- Catches water that drips from cold pipes into the open top of a heater casing, and keeps it off 220 V parts below.
- Heights are from the underside of the round steel boiler, 159 mm outside, which this part surrounds with a watertight joint.
- Below: insulation, 83 to 98 from the axis, reaches 4.5 up. It has a gap at the drain tube and the earth stud.
- Above: a 10 mm cooling tube lies round the boiler, its underside 8 up. Its two ends rise, reaching 94 from the axis.
- Outside: the casing, 197 bore, is pushed on from below and removed for service.
- A drain tube, 8 outside, leaves downward 88 from the axis, on the side away from the mains inlet.
- The boiler's M4 earth stud stands on the underside, also 88 from the axis, and needs a flat seat, with a 9 mm washer over it.
- The boiler may reach about 285 °C.
- 400 a year.

Only 3.5 mm is free between the insulation and the cooling tube, so the gutter's floor is a flat ring of 1.5 sheet. It lies 0.5 above the insulation and 1.5 below the tube.

The rim is 12 high and 196 outside. Inside it is 193 across, which clears the tube's rising ends by 2.4, and outside it leaves 0.5 a side for the casing to slide past. Drips that fall within 96 of the axis land inside the rim. A film running down the casing's own wall would pass through that gap, if it stayed open, and reach the 220 V parts. So once the casing is on, the 0.5 gap is closed all round from above by silicone sealant rated for 300 °C, which cures before the pump is powered. A nozzle 4 across reaches past the tube's rising ends, which leave 4.4 to the casing. The sealant covers the rim's 1.5 edge and slopes 3 up the casing's wall, so that the film runs into the gutter. It is cut to take the casing off, and laid anew afterwards.

The floor is flat from the boiler out to about 93 from the axis. That gives the earth stud a flat seat and keeps its washer and the 8.2 drain hole clear of the bend. The drain tube is welded in flush with the floor, so no ridge holds water back.

It is spun from DC01, which is ductile and can be welded to the boiler. The shape opens toward the rim, so it comes straight off a plain mandrel.

CAD program (FreeCAD, mm):

```python
"""Gutter. Z = 0 is the underside of its floor, 5 above the underside of the boiler."""

import math

import FreeCAD as App
import Part
from FreeCAD import Vector

BOILER_D = 159
WELD_PLAY = 0.2
CASING_D = 200
CASING_T = 1.5
CASING_BORE = CASING_D - 2 * CASING_T
GUTTER_D = CASING_BORE - 1  # the casing slides past; the gap is sealed once it is on
GUTTER_H = 12
GUTTER_BEND = 4  # to the middle of the sheet
DRAIN_X = -88
DRAIN_D = 8

INNER_R = (BOILER_D + WELD_PLAY) / 2
OUTER_R = GUTTER_D / 2
BEND_X = OUTER_R - CASING_T / 2 - GUTTER_BEND
BEND_Z = CASING_T / 2 + GUTTER_BEND


def bend(radius):
    """Quarter arc from the floor up to the rim."""
    d = radius * math.sqrt(0.5)
    return Part.Arc(
        Vector(BEND_X, 0, BEND_Z - radius),
        Vector(BEND_X + d, 0, BEND_Z - d),
        Vector(BEND_X + radius, 0, BEND_Z),
    ).toShape()


outside = bend(GUTTER_BEND + CASING_T / 2)
inside = bend(GUTTER_BEND - CASING_T / 2)
floor_and_end = Part.makePolygon([
    Vector(BEND_X, 0, CASING_T),
    Vector(INNER_R, 0, CASING_T),
    Vector(INNER_R, 0, 0),
    Vector(BEND_X, 0, 0),
])
rim = Part.makePolygon([
    Vector(OUTER_R, 0, BEND_Z),
    Vector(OUTER_R, 0, GUTTER_H),
    Vector(OUTER_R - CASING_T, 0, GUTTER_H),
    Vector(OUTER_R - CASING_T, 0, BEND_Z),
])
section = Part.Face(Part.Wire(floor_and_end.Edges + [outside] + rim.Edges + [inside]))

gutter = section.revolve(Vector(0, 0, 0), Vector(0, 0, 1), 360)
drain = Part.makeCylinder((DRAIN_D + WELD_PLAY) / 2, CASING_T + 2, Vector(DRAIN_X, 0, -1))

result = gutter.cut(drain)
Part.show(result)
```
